On each of six small servos in a robot hand, this screw holds a crank or pinion on the splined shaft and also acts as the shaft's outer bearing journal. From the crank's top face, a centring bore of 4.0 mm goes 1.0 mm down, the servo's M2 thread runs from 1.1 to 6.5 mm down, and a fixed bronze bush of 4.5 mm bore, closed by 0.01 mm when pressed in, stands from 0.2 to 2.5 mm above. About 200 N of radial load passes into the bush while the shaft turns back and forth through up to 180 degrees, greased and indoors; 900 are needed a year, and they must come out with a screwdriver.

One piece has to clamp, centre and run, so I turn it from 420 stainless, harden it, and grind head and shoulder.

The head is the journal: 4.46 mm in diameter, which leaves 0.03 mm in the pressed bush, and 2.9 mm high, so that the 0.3 mm chamfer on top stays clear of the bush. The screwdriver slot does not: its ends, 0.5 mm wide, cut the top 0.3 mm of the running length. Where one of them faces the load, the pressure is 200 / (4.46 × 2.3 − 0.5 × 0.3) = 20 MPa, easy for greased bronze.

The load must reach the head without bending the thread. A shoulder of 3.98 mm, 0.8 mm long, lies snug in the centring bore and bears 200 / (4 × 0.8) = 63 MPa. Below it a relief of 1.45 mm lets the thread run out, and 3.6 mm of M2 engages the shaft, ending 1.1 mm short of the bottom. The head is therefore always what draws tight. Nothing in the screw's shape keeps it tight, though: at a friction of 0.1 the bush turns the head both ways with 0.1 × 200 × 2.23 = 45 N mm, and the reversing load can shift it within the shoulder's 0.02 mm of play. So the M2 thread goes in free of grease, with a drop of low-strength threadlocker, which a screwdriver still breaks loose; the grease for the bush goes on the head alone. A slot 0.5 mm wide and 0.7 mm deep takes the screwdriver; its ends are deburred, as they run in the bush.

The part in build123d (millimetres):

```python
"""Output screw."""

from build123d import *

RUN = 0.04                           # a reamed bore over its ground journal; pressing closes a bush by 0.01, which leaves 0.03 to run in
SNUG = 0.02                          # a reamed seat over a journal that stands still in it
LEAD_IN = 0.3
OUTPUT_PILOT_D = 4
OUTPUT_BORE = 4.5
DRIVE_SLOT_W, DRIVE_SLOT_DEPTH = 0.5, 0.7
OUTPUT_SCREW = (OUTPUT_BORE - RUN, 2.9, OUTPUT_PILOT_D - SNUG, 0.8, 2, 4.6, 1.45, 1)
MIN_Z = (Align.CENTER, Align.CENTER, Align.MIN)
MAX_Z = (Align.CENTER, Align.CENTER, Align.MAX)
FAR = 60


def xy(point):
    return point.real, point.imag


def slab(x0, x1, y0, y1, z0, z1):
    (x0, x1), (y0, y1), (z0, z1) = sorted((x0, x1)), sorted((y0, y1)), sorted((z0, z1))
    return Solid.make_box(x1 - x0, y1 - y0, z1 - z0, Plane((x0, y0, z0)))


def rod(diameter, start, end):
    way = Vector(end) - Vector(start)
    return Solid.make_cylinder(diameter / 2, way.length, Plane(start, z_dir=way))


def cross_hole(point, diameter, z0=-FAR, z1=FAR):
    return rod(diameter, (*xy(point), z0), (*xy(point), z1))


def slot_floor(head_h):
    return max(head_h - DRIVE_SLOT_DEPTH, head_h / 2)


def driver_slot(head_h):
    return slab(-FAR, FAR, -DRIVE_SLOT_W / 2, DRIVE_SLOT_W / 2, slot_floor(head_h), FAR)


def make_shoulder_screw(head_d, head_h, journal, shank, thread, thread_l, relief_d, relief_l):
    with BuildPart() as screw:
        Cylinder(head_d / 2, head_h, align=MIN_Z)
        Cylinder(journal / 2, shank, align=MAX_Z)
        Cylinder(relief_d / 2, shank + relief_l, align=MAX_Z)
        add(cross_hole(0j, thread, -shank - thread_l, -shank - relief_l))
        chamfer(screw.edges().sort_by(Axis.Z)[0], LEAD_IN)
        chamfer(screw.edges().sort_by(Axis.Z)[-1], LEAD_IN)
        add(driver_slot(head_h), mode=Mode.SUBTRACT)
    return screw.part


# The slot's ends are deburred; the thread goes in free of grease, with a drop of low-strength threadlocker
result = make_shoulder_screw(*OUTPUT_SCREW)
```
